The pilot's camera hangs under the nose plate of a spray drone and is tilted by hand, from level to straight down. Design its holder. It should also stop the camera at both ends of that travel.

Datum: the tilt axis, level and across the aircraft, 24 mm below the plate. The camera's lug is 33 mm wide with a 0.8 mm friction washer on each side, all on one M4 x 45 bolt with a self-locking nut. The camera's body starts 8 mm below the axis, is 100 mm wide and 40 mm deep fore and aft, centred, and swings backward as the lens turns down. Two M3 threads in the plate lie 3 mm ahead of the axis, 8 mm either side of the middle.

The camera weighs 110 g. Expect vibration, spray and the odd knock. 400 a year.

Two cheeks joined by a base can be one strip of sheet, bent twice. I take 2 mm 5052-H32, which bends without cracking and is anodised against spray. It is laser-cut, so the shape of the cheeks costs nothing extra.

The cheeks stand 34.6 mm apart: the lug and two washers. They are thin enough to be drawn in by the bolt, whose friction holds the tilt. Over both cheeks the yoke measures 38.6 mm, which leaves the 45 mm bolt enough length for its nut.

The outline does the stopping. Behind the axis, each cheek's lower corner is a 7.8 mm radius about the bolt, so the body, 8 mm away, swings past it. In front the cheek runs on 16 mm with a square corner; with the camera level, the body's top comes up against it. Looking straight down, the body meets the cheeks' straight back edge.

Two 3.4 mm holes in the base take the plate's screws.

The model, in CadQuery:

```python
"""Camera yoke. Drawn upside down, the pivot above the origin. The cheeks' square corners and backs stop the camera."""

import cadquery as cq

ARM_Z = 390
CLEAR = {3: 3.4, 4: 4.5, 5: 5.5}  # ISO 273 medium
RAIL_H = 40
RAIL_BOTTOM = ARM_Z - RAIL_H / 2
DECK_T, BEND_R = 2, 2
DECK_UNDER = RAIL_BOTTOM - DECK_T
CAMERA_AT = (0, -245, 344)
CAMERA_LUG = 33
CAMERA_DROP = 8
CAMERA_SCREW_X = 8
YOKE_T = 2

CAMERA_SCREWS = [(s * CAMERA_SCREW_X, CAMERA_AT[1] - 3) for s in (-1, 1)]
YOKE_GAP, YOKE_NOSE, YOKE_R = CAMERA_LUG + 2 * 0.8, 16, CAMERA_DROP - 0.2
YOKE_DROP = DECK_UNDER - CAMERA_AT[2]

bend = BEND_R * YOKE_T / DECK_T
cheek = (
    cq.Workplane("YZ")
    .moveTo(-YOKE_NOSE, 0)
    .lineTo(YOKE_R, 0)
    .lineTo(YOKE_R, YOKE_DROP)
    .tangentArcPoint((0, YOKE_DROP + YOKE_R), relative=False)
    .lineTo(-YOKE_NOSE, YOKE_DROP + YOKE_R)
    .close()
    .moveTo(0, YOKE_DROP)
    .circle(CLEAR[4] / 2)
)
gap = (
    cq.Workplane("XY", origin=(0, 0, YOKE_T))
    .box(YOKE_GAP, 4 * YOKE_NOSE, 2 * YOKE_DROP, centered=(True, True, False))
    .edges("<Z and |Y")
    .fillet(bend)
)
screws = (
    cq.Workplane("XY")
    .pushPoints([(x, y - CAMERA_AT[1]) for x, y in CAMERA_SCREWS])
    .circle(CLEAR[3] / 2)
    .extrude(YOKE_T)
)

result = (
    cheek.extrude(YOKE_GAP / 2 + YOKE_T, both=True)
    .edges("<Z and |Y")
    .fillet(bend + YOKE_T)
    .cut(gap)
    .cut(screws)
)
```
